- Carries upright, motor seat and sheet enclosure of a vertical balancing machine. Sway spoils the reading.
- Datum: x, y from the spindle axis, z from the underside. All three stand at z 150.
- Upright, hollow: eight M12 at x −72, −8, 268, 332, y ±258; 10 mm dowels at x −40, y ±258.
- Motor seat: four M12 at x −450, −310, y ±205. The motor draws air from below, through a guard on four M6 at x −605, −145, y ±149.
- Enclosure: x −695 to 405, y ±400; ten M6 screws 20 inside its edges, at x −545, −145, 275 along the sides and y ±130 along the ends.
- Earth screws: three M6 at x −620, −590, −560, y 200, on bare pads at z 150.
- Cable saddles, on the cast deck: five M4 at x −141.5, −261.5, −371.5, y 265; x −485.4, y 310.8; x −142.4, y 203.8.
- M30 x 1.5 feet: x −640, 350, y ±280; x −90, y ±236. The outer four take floor anchors, nuts on top.
- Load: 1.4 kN, circling 915 above the underside.
- Two crosswise 50 mm bars lift the bed, 280 kg in all.
- 60 a year.

The base must be stiff, yet the whole bed is to weigh 280 kg. A plain iron plate 60 thick would weigh 1.1 x 0.8 x 0.06 x 7200 = 380 kg. I choose a ribbed box of grey iron, open below, with walls of 7.5, a deck of 8 and ribs 108 deep. At 60 a year, full-mould casting saves a permanent pattern.

The long ribs run beside the bolt rows and over the middle feet. The iron is 22 thick at the M12 threads. Pads and rim rise 4 above the cast deck, so on top the mill cuts only them. The deck is open under the hollow upright, and three windows let air up to the motor.

Corner pockets 110 wide give access to the anchors' nuts. Their floors are 32 thick below the upright's heel and 14 at the other end. Holes of 60, 700 apart and evenly about the middle, take the lifting bars.

The model, in CadQuery:

```python
"""Base."""

from math import cos, radians, sin
import cadquery as cq

BOTH = (-1, 1)
POINT = 0.3  # height of a 118 degree drill point, in diameters


def grid(us, vs):
    return [(u, v) for u in us for v in vs]


def corners(width, height, at=(0, 0)):
    return grid((at[0] - width / 2, at[0] + width / 2), (at[1] - height / 2, at[1] + height / 2))


BED_L, BED_W = 1100, 800
BED_RIGHT = 405
BED_LEFT, BED_X = BED_RIGHT - BED_L, BED_RIGHT - BED_L / 2
BASE_H = 150
BASE_WALL, BASE_DECK, BASE_RIB, RIB_H = 7.5, 8, 7.5, 108
PAD_H, PAD_T, PAD_MARGIN, BASE_RIM = 4, 22, 5, 38  # machined pads: rise, thickness at the bolts, margin, width of the rim
CROSS_RIBS = (-280, -90)  # under motor seat and upright
DECK_WINDOWS, DECK_WINDOW_W, DECK_WINDOW_R = [(-635, -495), (-465, -305), (-255, -115)], 270, 30  # from x to x
DECK_LEDGE = 20  # round the opening under the upright
GUARD_X = -375
GUARD_SCREWS = corners(460, 298, (GUARD_X, 0))
LIFT_D, LIFT_H, LIFT_XS = 60, 70, (BED_LEFT + 200, BED_RIGHT - 200)
LIFT_SLEEVE = 45
POCKET_Y, POCKET_W, POCKET_SILL, POCKET_HEAD = 295, 110, 35, 112
POCKET_DEPTH, POCKET_FLOORS = 95, (14, 32)  # the thick floors carry the upright's heel
LONG_RIB = POCKET_Y - POCKET_W / 2 - BASE_RIB / 2  # in line with the pockets' walls
END_FEET = corners(BED_L - 110, 2 * POCKET_Y - 30, (BED_X, 0))
MIDDLE_FEET = grid(CROSS_RIBS[1:], (-LONG_RIB, LONG_RIB))  # under the upright's toe
FOOT_THREAD = 30
FOOT_PITCH = 1.5
FOOT_BOSS, FOOT_BOSS_H, FOOT_TAP = 50, 56, 38
SCREW_INSET = 20
LONG_FOOT_SCREWS, END_FOOT_SCREWS = (-400, 0, 420), (-130, 130)
MOTOR_X = -380  # centres of an 8PJ1092 belt
SEAT_L = 200
SEAT_SOLE = (170, 225)
SEAT_BOLT_Y = 205
SEAT_SCREWS = corners(140, 2 * SEAT_BOLT_Y, (MOTOR_X, 0))
BASE_EARTHS = [(-560, 200), (-590, 200), (-620, 200)]
DOWEL_D = 10
UPRIGHT_TOE, UPRIGHT_HEEL = -90, 350  # its corners stand over four of the feet
UPRIGHT_SOLE, UPRIGHT_BOLT_Y, SOLE_L, SOLE_PITCH = (226, 276), 258, 100, 64
SOLE_XS = (UPRIGHT_TOE + SOLE_L / 2, UPRIGHT_HEEL - SOLE_L / 2)
UPRIGHT_SCREWS = grid([x + s * SOLE_PITCH / 2 for x in SOLE_XS for s in BOTH], (-UPRIGHT_BOLT_Y, UPRIGHT_BOLT_Y))
UPRIGHT_DOWELS = grid(SOLE_XS[:1], (-UPRIGHT_BOLT_Y, UPRIGHT_BOLT_Y))
SADDLE_SCREW = 11.5
SADDLES = [(-130, 265, 180), (-250, 265, 180), (-360, 265, 180), (-478, 302, 130), (-135, 195, 130)]  # x, y, direction


def block(x0, x1, y0, y1, z0, z1):
    """A box by its faces."""
    centre = ((x0 + x1) / 2, (y0 + y1) / 2, (z0 + z1) / 2)
    return cq.Workplane("XY", origin=centre).box(abs(x1 - x0), abs(y1 - y0), abs(z1 - z0))


def boss(points, z, d, length):
    """Upright cylinders from height z; a negative length goes down."""
    return cq.Workplane("XY", origin=(0, 0, z)).pushPoints(points).circle(d / 2).extrude(length)


def round_the_bed(along, across):
    """Screw places on the flanges of the two long and the two end walls."""
    x, y = BED_L / 2 - SCREW_INSET, BED_W / 2 - SCREW_INSET
    return grid([BED_X + u for u in along], (-y, y)) + grid((BED_X - x, BED_X + x), across)


WALL_SCREWS = round_the_bed(LONG_FOOT_SCREWS, END_FOOT_SCREWS)
SADDLE_HOLES = [(x + SADDLE_SCREW * cos(radians(a)), y + SADDLE_SCREW * sin(radians(a))) for x, y, a in SADDLES]

half, field = BED_W / 2, BASE_H - PAD_H
ceiling = field - BASE_DECK
soles = [(MOTOR_X - SEAT_L / 2, MOTOR_X + SEAT_L / 2, *SEAT_SOLE), *[(x - SOLE_L / 2, x + SOLE_L / 2, *UPRIGHT_SOLE) for x in SOLE_XS]]
pads = [(x0 - PAD_MARGIN, x1 + PAD_MARGIN, s * (y0 - PAD_MARGIN), s * (y1 + PAD_MARGIN)) for x0, x1, y0, y1 in soles for s in BOTH]
strips = [(x0, x1 + BASE_RIB / 2, s * LONG_RIB, s * y) for (x0, x1, y0, y1), y in zip(soles, (SEAT_BOLT_Y - 18, UPRIGHT_SOLE[1], UPRIGHT_SOLE[1])) for s in BOTH]
pockets = [(end, way, s * POCKET_Y, floor) for end, way, floor in zip((BED_LEFT, BED_RIGHT), (1, -1), POCKET_FLOORS) for s in BOTH]


def inside(height):
    """The room within the walls and round the pockets."""
    room = block(BED_LEFT + BASE_WALL, BED_RIGHT - BASE_WALL, BASE_WALL - half, half - BASE_WALL, 0, height)
    for end, way, y, floor in pockets:
        room = room.cut(block(end, end + way * (POCKET_DEPTH + BASE_RIB), y - POCKET_W / 2 - BASE_RIB, y + POCKET_W / 2 + BASE_RIB, 0, height))
    return room


base = block(BED_LEFT, BED_RIGHT, -half, half, 0, BASE_H).edges("|Z").fillet(4)

# as-cast field between the machined rim and pads
recess = block(BED_LEFT + BASE_RIM, BED_RIGHT - BASE_RIM, BASE_RIM - half, half - BASE_RIM, field, BASE_H).edges("|Z").fillet(10)
for pad in pads:
    recess = recess.cut(block(*pad, field, BASE_H).edges("|Z").fillet(10))
base = base.cut(recess)

# open underside
base = base.cut(inside(ceiling - RIB_H).edges("|Z").fillet(6))

# between the ribs, and round the thick strips under the bolts
for top, solid in ((BASE_H - PAD_T, []), (ceiling, strips)):
    cells = inside(top)
    for x in CROSS_RIBS:
        cells = cells.cut(block(x - BASE_RIB / 2, x + BASE_RIB / 2, -half, half, 0, top))
    for s in BOTH:
        cells = cells.cut(block(BED_LEFT, BED_RIGHT, s * LONG_RIB - BASE_RIB / 2, s * LONG_RIB + BASE_RIB / 2, 0, top))
    for strip in solid:
        cells = cells.cut(block(*strip, 0, top))
    base = base.cut(cells.edges("|Z").fillet(6))

# air for the motor, and the opening that the upright covers
for x0, x1 in DECK_WINDOWS:
    base = base.cut(block(x0, x1, -DECK_WINDOW_W / 2, DECK_WINDOW_W / 2, ceiling, field).edges("|Z").fillet(DECK_WINDOW_R))
base = base.cut(
    block(UPRIGHT_TOE + DECK_LEDGE, UPRIGHT_HEEL - DECK_LEDGE, DECK_LEDGE - LONG_RIB, LONG_RIB - DECK_LEDGE, ceiling, field)
    .edges("|Z").fillet(2 * DECK_WINDOW_R)
)

# levelling pockets
for end, way, y, floor in pockets:
    y0, y1 = y - POCKET_W / 2, y + POCKET_W / 2
    inner, back = end + way * BASE_WALL, end + way * POCKET_DEPTH
    base = base.cut(block(end, inner, y0, y1, POCKET_SILL, POCKET_HEAD).edges("|X").fillet(8))
    base = base.cut(block(inner, back, y0, y1, POCKET_SILL, ceiling).edges("|X").fillet(8))
    base = base.cut(block(inner, back, y0, y1, -POCKET_SILL, POCKET_SILL - floor).edges("|X").fillet(8))
for strip in strips[-2:]:  # those of the heel run on into the pockets
    base = base.union(block(*strip, BASE_H - PAD_T, ceiling))

# levelling feet
base = base.union(boss(END_FEET, 0, FOOT_BOSS, POCKET_SILL))
base = base.cut(boss(END_FEET, 0, FOOT_THREAD, POCKET_SILL))
base = base.union(boss(MIDDLE_FEET, 0, FOOT_BOSS, FOOT_BOSS_H))

# blind tapped holes; the core drill goes three pitches further
core, tap_end = (FOOT_THREAD - FOOT_PITCH) / 2, FOOT_TAP + 3 * FOOT_PITCH
tap = (
    cq.Workplane("XZ")
    .polyline([(0, 0), (FOOT_THREAD / 2, 0), (FOOT_THREAD / 2, FOOT_TAP), (core, FOOT_TAP), (core, tap_end), (0, tap_end + 2 * POINT * core)])
    .close()
    .revolve(360, (0, 0, 0), (0, 1, 0))
)
for x, y in MIDDLE_FEET:
    base = base.cut(tap.translate((x, y, 0)))

# lifting holes, sleeved at the long walls
lifts = [(x, LIFT_H) for x in LIFT_XS]
for s in BOTH:
    base = base.union(
        cq.Workplane("XZ", origin=(0, s * half, 0)).pushPoints(lifts).circle(LIFT_D / 2 + BASE_RIB).extrude(s * LIFT_SLEEVE)
    )
base = base.cut(cq.Workplane("XZ").pushPoints(lifts).circle(LIFT_D / 2).extrude(half, both=True))

# screws and dowels
base = base.cut(boss(UPRIGHT_SCREWS + SEAT_SCREWS, BASE_H, 12, -PAD_T))
base = base.cut(boss(UPRIGHT_DOWELS, BASE_H, DOWEL_D, -PAD_T))
base = base.cut(boss(WALL_SCREWS + GUARD_SCREWS, BASE_H, 6, -(PAD_H + BASE_DECK)))
base = base.union(boss(BASE_EARTHS, field, 22, PAD_H))  # bare pads for the earth screws
base = base.cut(boss(BASE_EARTHS, BASE_H, 6, -(PAD_H + BASE_DECK)))
base = base.cut(boss(SADDLE_HOLES, field, 4, -BASE_DECK))  # the M4 holes for the saddles

result = base
```
